- Ties the rear end of an air cylinder to a threaded rod, so that the cylinder can pull a clamp jaw.
- Datum: the cylinder's axis and its rear face.
- The cylinder is 94 mm square, bore 80 mm, to ISO 15552. Its rear face has a centring collar 45 mm across and 4 mm high, and four M10 threads 16 mm deep on a 72 mm square.
- The rod is M16, lies on the axis and comes from behind; a lock nut secures it.
- It pulls with 2.72 kN at every grip, several hundred times a shift.
- Nothing may stand out beyond the cylinder's square, as the next cylinder may stand close by.
- 180 a year, for dusty, damp halls.

The rod must pull on the cylinder's axis, or it bends at every grip. So the flange takes the collar in a recess 45.1 mm across, and the M16 thread is cut in the same set-up on the mill. The recess is 4.5 mm deep, which leaves 0.5 mm under the collar, so the flange seats on the face. A 1 mm chamfer leads it on.

The blank is sawn from S235 flat bar to 94 x 94 mm, the same square as the cylinder.

Thread length sets the thickness. Of 25 mm, 20.5 mm remain behind the recess, or 1.3 diameters of M16. The rod itself sees 2720 / 157 = 17 MPa, and the plate between its screws bends with about 9 MPa, so neither needs more. Four 11 mm holes on the 72 mm square take M10 x 40 screws, which reach 15 mm into the cylinder.

The model, in FreeCAD:

```python
"""Cylinder flange."""

import FreeCAD as App
import Part
from FreeCAD import Vector

CLEAR = {5: 5.5, 6: 6.6, 8: 9, 10: 11, 12: 13.5, 14: 15.5, 16: 17.5, 20: 22, 24: 26}  # ISO 273 clearance holes


def row(count, pitch, middle=0):
    return [middle + (k - (count - 1) / 2) * pitch for k in range(count)]


def grid(dx, dy, x=0, y=0):
    return [(px, py) for px in row(2, dx, x) for py in row(2, dy, y)]


CYL_SQUARE = 94
CYL_HOLES = 72
CYL_COLLAR = 45
LEAD_IN, PILOT_PLAY = 1, 0.1  # the chamfer at the mouth of a seat, and the play of a pilot in it
CYL_SEAT = 4.5
CYL_FLANGE = 25
ROD_M = 16


def drill(part, d, places, depth=CYL_FLANGE):
    return part.cut([Part.makeCylinder(d / 2, depth, Vector(x, y, -depth)) for x, y in places])


def lead_in(part, d, z):
    r = d / 2
    return part.cut(Part.makeCone(r, r + LEAD_IN, LEAD_IN, Vector(0, 0, z - LEAD_IN)))


flange = Part.makeBox(CYL_SQUARE, CYL_SQUARE, CYL_FLANGE, Vector(-CYL_SQUARE / 2, -CYL_SQUARE / 2, -CYL_FLANGE))
flange = drill(flange, CYL_COLLAR + PILOT_PLAY, [(0, 0)], CYL_SEAT)  # ISO 15552 centring collar
flange = lead_in(flange, CYL_COLLAR + PILOT_PLAY, 0)
flange = drill(flange, ROD_M, [(0, 0)])
flange = drill(flange, CLEAR[10], grid(CYL_HOLES, CYL_HOLES))

result = flange.removeSplitter()
Part.show(result)
```
